An android's two eyes look up and down together but turn sideways one by one. This piece tips 20° up and down and carries both eyes with their servos.

Datum: midway between the eyes, on their common crosswise axis. There it turns on a fixed 2 mm spindle, in a fork 6.8 mm wide. Each eye turns on an upright 2 mm pin, 33 mm to the side; the underside of its carrier is 3.2 mm below the axis. Each eye's micro servo (23 × 12 mm, 2.2 mm tapping screws) stands with its shaft 33 mm to the side and 35 mm behind, its length fore and aft, its tabs seated 10.2 mm below the axis. The link that tips the cradle is on a 2 mm pin, 18 mm behind and 5 mm up, with its near face 3.6 mm to the left.

The eyelids' links run fore and aft on both sides, out to 26 mm from the middle. From 12 to 25 mm behind the axis, they leave the space free from 17 mm below it to 12 mm above. An eye's servo pushes or pulls its link with 19 N, and 50 N if the eye jams. The link turns the 26 mm eye by a 7 mm lever. 30 a year.

Pivots, arms and servo shelves lie at four heights, and the forces are small, so one PA12 print replaces a small assembly. The pivots are drilled to size in a jig, because printed holes are too rough for 2 mm pins.

The middle is a 6 mm plate, 0.4 mm clear of the fork on each side, with a 2.05 mm hole that turns freely on the spindle. The eyes' and link's pins press into 1.95 mm holes. The eye posts end 3.5 mm below the axis, 0.3 mm under the carriers.

A 6 × 6 mm bar joins the middle to both sides. Behind it, each servo lies in a 5 mm shelf with 0.2 mm of play round its body. The servo's inner flank is 27 mm from the middle and the lids' links reach 26, so no wall fits between. The shelf is open on that side, and holds the servo by its ends and a 3.8 mm outer wall.

A jammed eye sets the size of the bar and the eye posts. 50 N on the 7 mm lever, with the eye held at its front, 13 mm from its pin, give 27 N sideways. That acts 32.5 mm ahead of the bar's middle and 6.5 mm above it: 880 and 175 N mm, or together about 30 MPa at a corner of the bar, where printed PA12 bears about 48 MPa. A 4 × 4 mm bar would see about 95 MPa. Tipped by 20°, the bar comes down to 16.6 mm below the axis, within the 17 mm that the lids' links leave free.

The posts are 5 mm wide and 5 mm thick, and reach about 38 MPa; 3 mm thick, they would reach about 70 MPa. A 5 mm pin would hold in only half a post's thickness, so the head's designer is asked to fit the eyes with 8 mm pins, which reach through.

The model, in build123d:

```python
"""Eye cradle. Tips both eyes; built round their common axis."""

from build123d import *

LEFT, RIGHT = 1, -1  # the robot faces -y, and its left is +x
SIDES = {LEFT: "left", RIGHT: "right"}
PIN_HOLE, PIVOT_HOLE = 1.95, 2.05  # for pins of 2, and for what turns on them in eyes and fingers
PILOT = {2.2: 1.7, 2.9: 2.3, 3.5: 2.8}  # for tapping screws in nylon
SERVO = {"standard": (40, 20, 26, 14, 2.5, 10, 2.9), "mini": (30, 12, 17, 10, 1.5, 6, 2.2), "micro": (23, 12, 13, 9, 1.5, 6, 2.2)}
HORN = {"standard": ((16,), 3), "mini": ((0, 8, 11), 2), "long": ((14,), 2), "short": ((8,), 2)}  # radii of the holes, their thread, or their pin in the micro servos' long and short horns
EYE_X = 33
EYE_Y = -65
EYE_Z = 70
EYE_PLATE = 1.2
GAZE_SERVO = (-33, 100)
GAZE_X = 3.3
GAZE_PIN = (-47, 75)
EYE_SERVO_Y = -30
X, Y, Z = Vector(1, 0, 0), Vector(0, 1, 0), Vector(0, 0, 1)
CUT = Mode.SUBTRACT
UPRIGHT = (Align.CENTER, Align.CENTER, Align.MIN)


def seat(point, out=Z, ahead=None):
    """A place whose z points out of the work; its y points ahead."""
    return Plane(point, z_dir=out, x_dir=Vector(ahead).cross(Vector(out)) if ahead is not None else None).location


def corners(width, height):
    return [(x * width / 2, y * height / 2) for x in (-1, 1) for y in (-1, 1)]


def on(frame, places):
    return [frame * (p if isinstance(p, Location) else Pos(*p)) for p in places]


def block(xs, ys, zs, mode=Mode.ADD):
    with Locations((min(xs), min(ys), min(zs))):
        Box(*(max(s) - min(s) for s in (xs, ys, zs)), align=Align.MIN, mode=mode)


def bosses(places, d, low, high, mode=Mode.ADD):
    with Locations(*(p * Pos(0, 0, low) for p in places)):
        Cylinder(d / 2, high - low, align=UPRIGHT, mode=mode)


def holes(places, d, depth, above=0):
    bosses(places, d, -depth, above, CUT)


def outline(points, radius=0, smooth=False):
    with BuildSketch(mode=Mode.PRIVATE) as sketch:
        with BuildLine():
            Spline(*points, periodic=True) if smooth else Polyline(*points, close=True)
        make_face()
        if radius:
            fillet(sketch.vertices(), radius)
    return sketch.sketch_local


VIEWS = {"front": (Plane.XZ, Y), "side": (Plane.YZ, X), "top": (Plane.XY, Z)}


def slab(view, points, low, high, mode=Mode.ADD, radius=0, smooth=False):
    """An outline seen from the "front" (x, z), the "side" (y, z) or the "top" (x, y), extruded from low to high."""
    plane, along = VIEWS[view]
    return extrude(Pos(along * low) * (plane * outline(points, radius, smooth)), high - low, dir=along, mode=mode)


STANDARD_TABS = (10, 48)


def servo_tabs(size):
    """The seats of its screws. A servo lies on its tabs at z = 0, shaft up, its length along y."""
    length, _, _, _, tab, near, screw = SERVO[size]
    if size == "standard":
        return on(Pos(0, length / 2 - near, tab), corners(*STANDARD_TABS))
    return [Pos(0, y, tab) for y in (-near - screw - 0.2, length - near + screw + 0.2)]


def servo_pockets(places, size):
    length, width, depth, _, tab, near, screw = SERVO[size]
    with Locations(*(p * Pos(0, length / 2 - near, -depth - 0.3) for p in places)):
        Box(width + 0.4, length + 0.4, depth + 1, align=UPRIGHT, mode=CUT)
    holes([p * t for p in places for t in servo_tabs(size)], PILOT[screw], tab + 3.2 * screw)


EYE_LINE = Pos(0, EYE_Y, EYE_Z)
GAZE_HORN = seat((GAZE_X, *GAZE_SERVO), X, -Y)
GAZE_PINS = GAZE_HORN * Pos(0, HORN["long"][0][0]), seat((GAZE_X, *GAZE_PIN), X)
LINK_GAP = 0.3
LINK_THICK = 2
EYE_POST = -EYE_PLATE - LINK_THICK - LINK_GAP


def eye_servo(side):
    return seat((side * EYE_X, EYE_SERVO_Y, EYE_Z - EYE_PLATE - SERVO["micro"][3]), Z, Y)


def cradle_pins():
    """For the two eyes and the gaze link."""
    return [*(Pos(side * EYE_X, 0, EYE_POST) for side in SIDES), EYE_LINE.inverse() * GAZE_PINS[1]]


own = EYE_LINE.inverse()
shelf = (own * eye_servo(LEFT)).position.Z
y, z = GAZE_PIN[0] - EYE_Y, GAZE_PIN[1] - EYE_Z
with BuildPart() as cradle:
    slab("side", [(-3.5, -3.5), (10, -3.5), (17, EYE_POST - 4), (21, EYE_POST - 4), (21, z + 3), (15, z + 3), (8, 3.5), (-3.5, 3.5)], -3, 3, radius=2)
    block((0, GAZE_X), (y - 2.5, y + 2.5), (z - 2.5, z + 2.5))
    block((-43, 43), (16.5, 22.5), (EYE_POST - 6, EYE_POST))  # this bar and the eyes' posts bear a jammed eye
    for side in SIDES:
        block((side * (EYE_X - 2.5), side * (EYE_X + 2.5)), (0, 17), (EYE_POST - 5, EYE_POST))
        bosses([Pos(side * EYE_X, 0)], 6, EYE_POST - 5, EYE_POST)
        block((side * 27.5, side * 43), (16.5, 22.5), (shelf, EYE_POST))
        block((side * 27.5, side * 43), (16.5, 58), (shelf - 5, shelf))
    servo_pockets([own * eye_servo(side) for side in SIDES], "micro")
    holes(cradle_pins(), PIN_HOLE, 7)
    holes([seat((0, 0, 0), X)], PIVOT_HOLE, 4, 4)

result = cradle.part
```
